An electromagnetic drive for a circuit breaker has a moving iron in two halves on one rod. You have the lower half; together they must carry the magnets' flux, about 7 mWb.

Zero is the half's lower face, which lands on a flat steel rest. The rod passes up the middle: a 20 mm shoulder bears on the lower face, and above it the rod is 12 in diameter. The upper half, screwed on the rod, begins at 41 and clamps yours against the shoulder. At both sides are bronze-faced guides, 57.4 apart before a 0.1 glue line under each. Front and back plates are 90 apart. It must slide 25 mm freely without scraping any of them.

Indoor air, 10,000 strokes. 1,200 a year.

Iron section comes first: as much as the room allows. A block 56 by 89 has about 4,870 mm² left round the rod's hole, so 7 mWb gives 1.4 T, which plain S235 carries. Solid steel will do, as the drive works in single pulses.

The 56 leaves 0.6 on each side to the bronze faces once these are glued, and 89 leaves 0.5 to the plates. Upright edges have a 2 mm radius, so a slight tilt won't make a corner dig in.

The block is milled all over to 41 high, with the end faces parallel, since they set the upper half square. The hole is reamed to 12.1 to centre the block on the 12 mm rod. The shoulder bears on about 197 mm² round it. Zinc plating protects it from damp.

The part in CadQuery (millimetres):

```python
"""Lower armature."""

import cadquery as cq

STROKE = 25
YOKE_H = 166
YOKE_LEG = 28
YOKE_DEPTH = 90
ARMATURE_X = 28
REST_T = 3
ARMATURE_H = YOKE_H - STROKE - 2 * YOKE_LEG - REST_T
ARMATURE_HOLE = 12.1


def armature_half(hole):
    return (
        cq.Workplane("XY")
        .box(2 * ARMATURE_X, YOKE_DEPTH - 1, ARMATURE_H / 2, centered=(True, True, False))
        .edges("|Z")
        .fillet(2)
        .faces(">Z")
        .workplane(origin=(0, 0, 0))
        .hole(hole)
    )


result = armature_half(ARMATURE_HOLE)
```
